- Houses computer, interface board and battery of a worn measuring device, inside a rucksack. It goes in through an opening of 240 × 156 mm.
- Datum: middle of the floor's underside; x across the back, y up it.
- Two metal stays behind 3 mm of cloth have M5 threads at (±60, ±25). The cloth must not be squeezed.
- Computer: 54.6 × 86.4 mm, holes at (±24.1, −28.6) and (±21, 37.5).
- Interface board: 76 × 124 mm, holes at (±33.5, ±30), plugged in 12.7 mm above the computer. Its plugs need 14 mm above it.
- Boards are 1.6 mm thick, held by 2.9 × 9.5 mm tapping screws.
- Battery: 37 × 70 × 19 mm, strapped in.
- Four leads with plugs on, in slit 14 × 14 mm rubber glands.
- Snap-in switch (19.2 × 12.9 mm hole) and 8 mm charging socket, both usable with the flat lid on.
- 5 W of heat. Two a year.

So many seats at odd places, twice a year, suit one PA12 print. The box is 180 × 136 × 40 mm with 1.6 mm walls.

Four 12 mm feet, 3 mm long, reach through the cloth to the stays, so the screws clamp plastic on metal. The battery lies over two of those screws. Its cradle holds it 7.5 mm up, above washers and heads that end at 5.35 mm, and a bridge lets its strap pass beneath.

Posts carry the computer at 9.5 mm, which gives its screws 7.9 mm of grip. The interface board follows at 22.2 mm, and plugs end at about 38 mm, under the lid. The glands slide into open notches in the short walls, so leads go in with their plugs on.

Switch and socket sit on a shelf with two gussets that belongs to the case, so the lid has no wires. Eight slots in each long wall let heat out beside the computer.

The part in CadQuery (millimetres):

```python
"""Case."""

import cadquery as cq

CLEAR = {3: 3.4, 4: 4.5, 5: 5.5, 6: 6.6, 8: 8.4}


def corners(x, y):
    return [(i * x, j * y) for i in (-1, 1) for j in (-1, 1)]


STAY_Y = 60
STAY_PITCH = 25
SACK_WALL = 3
CASE_L = 180
CASE_W = 136
CASE_H = 40
CASE_WALL = 1.6
CASE_R = 5
CASE_FOOT = 12
BOARD_Z, HUB_Z, BOSS_D, PILOT_HOLE, PILOT_HOLE_L = 9.5, 22.2, 7, 2.3, 9  # the interface board is a cape: it stands on the computer's header
LID_SCREWS = corners(45, 63)
SHELF_X, SHELF_L, SHELF_W, SWITCH_X, JACK_X, JACK_HOLE = -68, 44, 34, -77, -57, 8.3  # switch and charge socket stay in the case when its lid comes off
GLAND_Y = 52
GLAND_W = 14
COMPUTER_SCREWS = [(-24.1, -28.6), (24.1, -28.6), (-21, 37.5), (21, 37.5)]
HUB_SCREWS = corners(33.5, 30)
BATTERY_X = 63
BATTERY_W = 37
BATTERY_L = 70
BATTERY_Z = 7.5
BATTERY_PLAY = 0.4
BATTERY_STRAP = 16
CRADLE_PITCH = 22
CRADLE_RIB = 3
BRIDGE_T = 2.5
VENTS = 8
VENT_PITCH = 9
VENT_W = 3
SWITCH_L, SWITCH_W = 19.2, 12.9


def at(x, y, z):
    """A level workplane with its origin at a point."""
    return cq.Workplane("XY", origin=(x, y, z))


def discs(diameter, places, z, height):
    return at(0, 0, z).pushPoints(places).circle(diameter / 2).extrude(height)


CASE_BOSSES = (BOARD_Z, COMPUTER_SCREWS), (HUB_Z, HUB_SCREWS), (CASE_H, LID_SCREWS)

case = (
    cq.Workplane("XY")
    .rect(CASE_L, CASE_W)
    .extrude(CASE_H)
    .edges("|Z")
    .fillet(CASE_R)
    .faces(">Z")
    .shell(-CASE_WALL)
)
for height, spots in CASE_BOSSES:
    case = case.union(discs(BOSS_D, spots, 0, height))
    case = case.cut(discs(PILOT_HOLE, spots, height, -min(PILOT_HOLE_L, height - 1)))
case = case.union(discs(CASE_FOOT, corners(STAY_Y, STAY_PITCH), 0, -SACK_WALL))  # feet that reach through the sack's cloth to the stays

# the battery's cradle
case = case.union(
    at(BATTERY_X, 0, 0)
    .rect(BATTERY_W + 2 * BATTERY_PLAY + 4, BATTERY_L + 2 * BATTERY_PLAY + 4)
    .extrude(BATTERY_Z + 8)
    .edges("|Z")
    .fillet(3)
)
case = case.cut(
    at(BATTERY_X, 0, BATTERY_Z)
    .rect(BATTERY_W + 2 * BATTERY_PLAY, BATTERY_L + 2 * BATTERY_PLAY)
    .extrude(CASE_H)
)
case = case.cut(
    at(BATTERY_X, 0, CASE_WALL)
    .rarray(1, 2 * CRADLE_PITCH, 1, 2)
    .rect(BATTERY_W, CRADLE_PITCH - CRADLE_RIB)
    .extrude(CASE_H)
)
case = case.cut(at(BATTERY_X, 0, CASE_WALL).rect(BATTERY_W + 6, BATTERY_STRAP + 1).extrude(CASE_H))
# the bridge under which its strap passes
case = case.union(at(BATTERY_X, 0, BATTERY_Z).rect(BATTERY_W, BATTERY_STRAP + 1).extrude(-BRIDGE_T))

wall, tip = SHELF_X - SHELF_L / 2, SHELF_X + SHELF_L / 2  # the shelf, on two gussets
case = case.union(
    cq.Workplane("XZ")
    .polyline([(wall, CASE_H), (wall, CASE_H / 2), (tip, CASE_H - 2 * CASE_WALL), (tip, CASE_H)])
    .close()
    .extrude(SHELF_W / 2, both=True)
)
case = case.cut(
    at(wall + CASE_WALL, 0, CASE_WALL).box(
        SHELF_L, SHELF_W - 2 * CASE_WALL, CASE_H - 2 * CASE_WALL, centered=(False, True, False)
    )
)
case = case.cut(at(SWITCH_X, 0, CASE_H).rect(SWITCH_W, SWITCH_L).extrude(-CASE_WALL))
case = case.cut(discs(JACK_HOLE, [(JACK_X, 0)], CASE_H, -CASE_WALL))
case = case.cut(discs(CLEAR[5], corners(STAY_Y, STAY_PITCH), -SACK_WALL, SACK_WALL + CASE_H))
case = case.cut(
    at(0, 0, CASE_H)
    .pushPoints(corners(CASE_L / 2, GLAND_Y))
    .rect(2 * CASE_WALL, GLAND_W)
    .extrude(-GLAND_W)
)
for k in (-1, 1):  # vents in both long walls, beside the computer
    case = case.cut(
        cq.Workplane("XZ", origin=(0, k * CASE_W / 2, HUB_Z - VENT_PITCH))
        .rarray(VENT_PITCH, 1, VENTS, 1)
        .slot2D(HUB_Z - VENT_PITCH, VENT_W, 90)
        .extrude(CASE_WALL, both=True)
    )

result = case
```
